The front half of a robot shoulder's cover keeps splash off the casting and cables inside, and turns with them. Measure x and y from the upright base axis and z from the base's foot. The rear half meets it at y = 49.7. It is held by M4 threads facing forward at (94, −21.5, 370) and (2, −103.5, 250). A still hub, 139 mm across, leaves through its side along x at y = 50, z = 365. At the bottom a rubber V-ring grips both halves on a 221 mm diameter, from z = 233 to 238.5; a fixed collar ends at z = 232. The swinging arm owns all space where x is under 50 and z over 280. It carries no load. Yearly need: 150.

A large, curved, unloaded shell at 150 a year doesn't earn a mould, so it is printed in ABS, then filled and painted. The wall is about 2.3 mm where the front leans back, 2.5 to 2.8 mm over most of the rest, and a little over 3 mm near the top.

Below, the shell is a round turntable cover; above, it narrows to a dome beside the hub. A scoop with its face at x = 52 and its step at z = 272 leaves the arm its space. The scoop's outer edge is rounded to 6 mm.

The hub's opening is 141 mm across, a 1 mm gap for foam tape. The edge stops 0.5 mm short of the joint plane, so the two halves leave 1 mm for a foam strip. The half neck at the bottom is 2.5 mm thick and ends 1 mm above the collar.

Two 12 mm bosses reach in to the given threads, with 8.4 mm wells for the screw heads.

CAD program (build123d, mm):

```python
"""Shoulder shell front."""

import math
from dataclasses import dataclass
from functools import cache
from build123d import *

J2_OUT, J2_HEIGHT = 50, 365
SHELL = 2.5
GASKET_GAP = 1
V_RING_NECK = 221
V_RING_BODY = 5.5
V_RING_FITTED = 8
DECK = 200
COLLAR_ROWS = [(z, -a, a, -a, a, n) for z, a, n in ((DECK, 132, 3.3), (211, 131, 3.2), (222, 126, 2.7), (230.5, 118, 2))]
SHOULDER_ROWS = [(233, -117, 117, -117, 117, 2), (248, -113, 130, -117, 120, 2.1), (266, -98, 141, -113, 124, 2.2), (320, -70, 145, -78, 133, 2.5),
                 (352, -45, 152, -56, 136, 2.8), (400, -25, 143, -30, 129, 3), (432, 0, 122, -1, 101, 2.8), (445, 25, 98, 24, 76, 2.5), (448, 40, 80, 41, 59, 2.2)]
CLEAR = {3: 3.4, 4: 4.5, 5: 5.5, 6: 6.6, 10: 11}  # ISO 273 medium


def polar(radius, *angles, at=(0, 0)):
    return [(at[0] + radius * math.cos(math.radians(a)), at[1] + radius * math.sin(math.radians(a))) for a in angles]


def between_bolts(pcd, count, start=0, at=(0, 0)):
    return polar(pcd / 2, start + 180 / count, at=at)


@dataclass(frozen=True)
class Gear:
    """A hollow strain wave unit. Its flange seats on z = 0 and its output looks up."""

    size: int
    od: float
    flange: float
    pcd: float
    count: int
    screw: int
    body: float
    depth: float
    out_z: float
    out_d: float
    out_pcd: float
    out_count: int
    out_screw: int
    in_z: float
    in_d: float
    in_pcd: float
    shaft: float
    bore: float
    grams: tuple

    @property
    def hub_d(self):
        return self.od + 24

    @property
    def seal_d(self):
        return self.od + 31

    @property
    def ring_d(self):
        return self.od + 38

    @property
    def sleeve_d(self):
        return self.bore - 1

    @property
    def sleeve_flange(self):
        return self.shaft + 7

    @property
    def out_dowel(self):
        return between_bolts(self.out_pcd, self.out_count)


SIZE_25 = Gear(25, 115, 9, 102, 12, 4, 90, 27.5, 21, 76, 57, 12, 4, -33.5, 42, 35.5, 35, 29, (1428, 420, 200))
COLLAR_TOP = COLLAR_ROWS[-1][0]
V_RING_BACK = COLLAR_TOP + V_RING_FITTED
J2_AT = (J2_OUT, J2_HEIGHT)
SHELL_FACE, SHELL_STEP, SHELL_SLOPE, SHELL_GAP = 52, 272, 8, GASKET_GAP / 2  # the shells' inner face, and the sloping top of the turntable
SHELL_UPPER, SHELL_LOWER, SHELL_PILLAR = (94, 370), (2, 250), 55  # x and z of the two screws in each shell
EAR_FACES, RIB_FACE, SHELL_SEAM, SHELL_BLEND = (-21.5, 121.5), 48.5, 49.7, 6


def oval(z, x0, x1, y0, y1, fullness):
    """A superellipse: 2 is an ellipse, 4 nearly square."""
    turns = [math.radians(a) for a in range(5, 360, 10)]
    ways = [(math.cos(t), math.sin(t)) for t in turns]
    reach = [(abs(c) ** fullness + abs(s) ** fullness) ** (-1 / fullness) for c, s in ways]
    points = [((x0 + x1 + (x1 - x0) * r * c) / 2, (y0 + y1 + (y1 - y0) * r * s) / 2, z) for r, (c, s) in zip(reach, ways)]
    return Wire([Edge.make_spline(points, periodic=True, parameters=list(range(len(points) + 1)))])


def eased(rows, between):
    """The rows and more between them, on curves that never overshoot."""
    steps = [math.dist(a, b) for a, b in zip(rows, rows[1:])]
    rates = [[(v - u) / h for u, v in zip(a, b)] for a, b, h in zip(rows, rows[1:], steps)]
    slopes = [rates[0], *([2 * p * q / (p + q) if p * q > 0 else 0 for p, q in zip(a, b)] for a, b in zip(rates, rates[1:])), rates[-1]]
    blend = lambda a, b, p, q, t: (1 + 2 * t) * (1 - t) ** 2 * a + t * (1 - t) ** 2 * p + t * t * (3 - 2 * t) * b + t * t * (t - 1) * q
    return [[blend(a, b, h * p, h * q, i / between) for a, b, p, q in zip(rows[k], rows[k + 1], slopes[k], slopes[k + 1])]
            for k, h in enumerate(steps) for i in range(between)] + [rows[-1]]


def skin(outline, rows):
    """A smooth solid through the rows."""
    return Solid.make_loft([outline(*row) for row in (eased(rows, 4 if outline is oval else 7) if len(rows) > 3 else rows)])


def oval_room(rows, wall, lifts):
    """The rows of the room inside a skin of ovals, each lifted along z to keep the wall even."""
    return [(z + lift, x0 + wall, x1 - wall, y0 + wall, y1 - wall, n) for (z, x0, x1, y0, y1, n), lift in zip(rows, lifts)]


UP = (Align.CENTER, Align.CENTER, Align.MIN)


def tube(d, bore, low, high):
    with BuildPart() as ring:
        with BuildSketch(Plane.XY.offset(low)):
            Circle(d / 2)
            if bore:
                Circle(bore / 2, mode=Mode.SUBTRACT)
        extrude(amount=high - low)
    return ring.part


def shoulder_scoop(inset):
    """What the cover leaves free for the swinging arm: all above the turntable and beside the dome."""
    face, step = SHELL_FACE + inset, SHELL_STEP - inset
    with BuildPart() as scoop:
        with BuildSketch(Plane.XZ) as side:
            Polygon((face, step), (face, 500), (-150, 500), (-150, step - (face + 150) * math.tan(math.radians(SHELL_SLOPE))), align=None)
            fillet(side.vertices().sort_by_distance((face, step, 0))[0], 12 + inset)
        extrude(amount=200, both=True)
    return scoop.part


def scoop_edges(builder):
    """Where the scoop meets the shoulder's skin."""
    scoop = [face for face in builder.faces().sort_by(Axis.Z)[1:-1] if face.geom_type != GeomType.BSPLINE]
    return [edge for face in scoop for edge in face.edges() if edge.geom_type != GeomType.LINE]


SHELL_BOSSES = {"front": [(SHELL_UPPER, EAR_FACES[0], -40.5), (SHELL_LOWER, -RIB_FACE - SHELL_PILLAR, -113.5)],
                "rear": [(SHELL_UPPER, EAR_FACES[1], 125.5), (SHELL_LOWER, RIB_FACE + SHELL_PILLAR, 113.5)]}  # spot, foot, screw seat


@cache
def shoulder_shells():
    bosses = [Plane((x, foot, z), z_dir=(0, seat, 0)) for side in SHELL_BOSSES.values() for (x, z), foot, seat in side]
    seats = [Plane((x, seat, z), z_dir=(0, seat, 0)) for side in SHELL_BOSSES.values() for (x, z), _, seat in side]
    with BuildPart() as room:
        add(skin(oval, oval_room(SHOULDER_ROWS, SHELL + 0.3, (-0.5, 1, 0, 0, 0, -0.5, -1.5, -2.5, -SHELL))))
        add(shoulder_scoop(SHELL), mode=Mode.SUBTRACT)
        fillet(scoop_edges(room), SHELL_BLEND - SHELL)
        split(bisect_by=Plane.XY.offset(V_RING_BACK + SHELL))
        with Locations(*bosses):
            Cylinder(6, 40, align=UP, mode=Mode.SUBTRACT)
    with BuildPart() as shells:
        add(skin(oval, SHOULDER_ROWS))
        add(shoulder_scoop(0), mode=Mode.SUBTRACT)
        fillet(scoop_edges(shells), SHELL_BLEND)
        split(bisect_by=Plane.XY.offset(V_RING_BACK))
        add(tube(V_RING_NECK, 0, V_RING_BACK - V_RING_BODY, V_RING_BACK))
        add(tube(V_RING_NECK - 2 * SHELL, 0, COLLAR_TOP, V_RING_BACK + SHELL), mode=Mode.SUBTRACT)
        add(room.part, mode=Mode.SUBTRACT)
        with Locations(Plane((SHELL_FACE - 1, *J2_AT), z_dir=(1, 0, 0))):
            Cylinder(SIZE_25.hub_d / 2 + GASKET_GAP, SHELL + 2, align=UP, mode=Mode.SUBTRACT)
        with Locations(*bosses):
            Cylinder(CLEAR[4] / 2, 40, align=UP, mode=Mode.SUBTRACT)
        with Locations(*seats):
            Cylinder(4.2, 20, align=UP, mode=Mode.SUBTRACT)
    return shells.part


side = "front"

sign = -1 if side == "front" else 1
with BuildPart() as shell:
    add(shoulder_shells())
    split(bisect_by=Plane((0, SHELL_SEAM + sign * SHELL_GAP, 0), z_dir=(0, sign, 0)))

result = shell.part
```
